A 1,400 kg woodworking machine stands on a welded base with a foot under each end. This foot is at the outfeed end. Measure x from its outer side, y from the base's front and z from its underside.

- Top at z 180. An 8 mm plate is welded to each end, and the base is 710 mm deep over the plates. An arch in each plate, 74 mm wide and 128 mm high from the underside, gives access to the levelling bolts.
- Two 10 mm cheeks stand on it at y 0–230, their outer faces at x 0 and x 150. They bring down at most half the machine, 7 kN.
- A worm gearbox, 100 (x) × 122 (y) × 73 mm high, hangs under the top and goes in after welding. Its output is at x 62, y 325, with a Ø60 spigot and four M6 threads on a 75 mm circle. Its Ø14 drive shaft leaves toward the other foot at y 365, z 133.5.
- Above it, a thrust bearing's cup, Ø60 with a Ø64 flange, brings down 2 kN.
- Two M16 levelling bolts at x 75, y 60 and 650, with their heads inside the foot.
- 360 a year.

The foot has to be a leg and a gearbox housing at once, so I weld it from four 10 mm plates into a box of 150 × 180 mm, in S235. Rolled box section has no such standard size, and its round corners would foul the gearbox, which lies 2 mm from the outer side wall, and leave the cheeks no flat to stand on. The two sides are full height, with the top and the floor between them; the seams are bevelled, welded from outside and ground flush. At 694 mm long it makes up the 710 mm with its two end plates. Its side walls stand exactly under the cheeks, so the machine's weight goes straight down and doesn't bend the top.

One Ø60 hole through the top wall takes the gearbox's spigot from below and the bearing cup from above, which puts both on one axis. The cup's flange bears on a ring of 390 mm²: 2,000/390 = 5 MPa.

The gearbox goes in through a 160 × 118 mm window milled in the inner side. The window's upper edge is 2 mm below the top wall's underside, so the box enters low and is then lifted into its hole. The drive shaft leaves through the same window.

The levelling bolts are tapped through the 10 mm floor.

The part in OpenSCAD (millimetres):

```openscad
// Outfeed foot. x = 0 is its middle, 75 mm from its outer side; y = 0 is the base's front, z = 0 the underside.

$fn = 96;
eps = 0.01;

// Size 40 worm gearbox
box_40_width = 73;
box_40_spigot = 60;
box_40_circle = 75;
box_40_screw_clearance = 6.6;  // M6

column_x = 62;
column_y = 325;

base_depth = 710;
foot_x = 75;
foot_w = 150;
foot_h = 180;
base_wall = 10;
foot_plate_t = 8;

levelling_bolt_d = 16;
levelling_bolt_y = [60, base_depth - 60];

module rounded_rectangle(size, r) {
    offset(r) offset(delta = -r) square(size);
}

// A hole up through a wall whose lower face is at z = 0
module wall_hole(d) {
    translate([0, 0, -eps]) cylinder(d = d, h = base_wall + 2 * eps);
}

module foot_tube() {
    length = base_depth - 2 * foot_plate_t;
    difference() {
        translate([-foot_w / 2, foot_plate_t, 0])
            cube([foot_w, length, foot_h]);
        translate([-foot_w / 2 + base_wall, foot_plate_t - eps, base_wall])
            cube([foot_w - 2 * base_wall, length + 2 * eps, foot_h - 2 * base_wall]);
        for (y = levelling_bolt_y)
            translate([0, y, 0]) wall_hole(levelling_bolt_d);
    }
}

// Spigot hole and screw holes for a size 40 worm gearbox that lies against a wall.
module gearbox_seat() {
    wall_hole(box_40_spigot);
    for (a = [45 : 90 : 315])
        rotate([0, 0, a]) translate([box_40_circle / 2, 0, 0])
            wall_hole(box_40_screw_clearance);
}

module lift_opening() {
    z = 50;
    translate([foot_w / 2 - base_wall - eps, column_y - 70, z])
        rotate([90, 0, 90])
            linear_extrude(base_wall + 2 * eps)
                rounded_rectangle([160, foot_h - base_wall - 2 - z], 10);
}

difference() {
    foot_tube();
    lift_opening();  // the lift gearbox goes in here
    // the gearbox hangs under the foot's top wall
    translate([column_x - foot_x, column_y, foot_h - base_wall]) gearbox_seat();
}
```
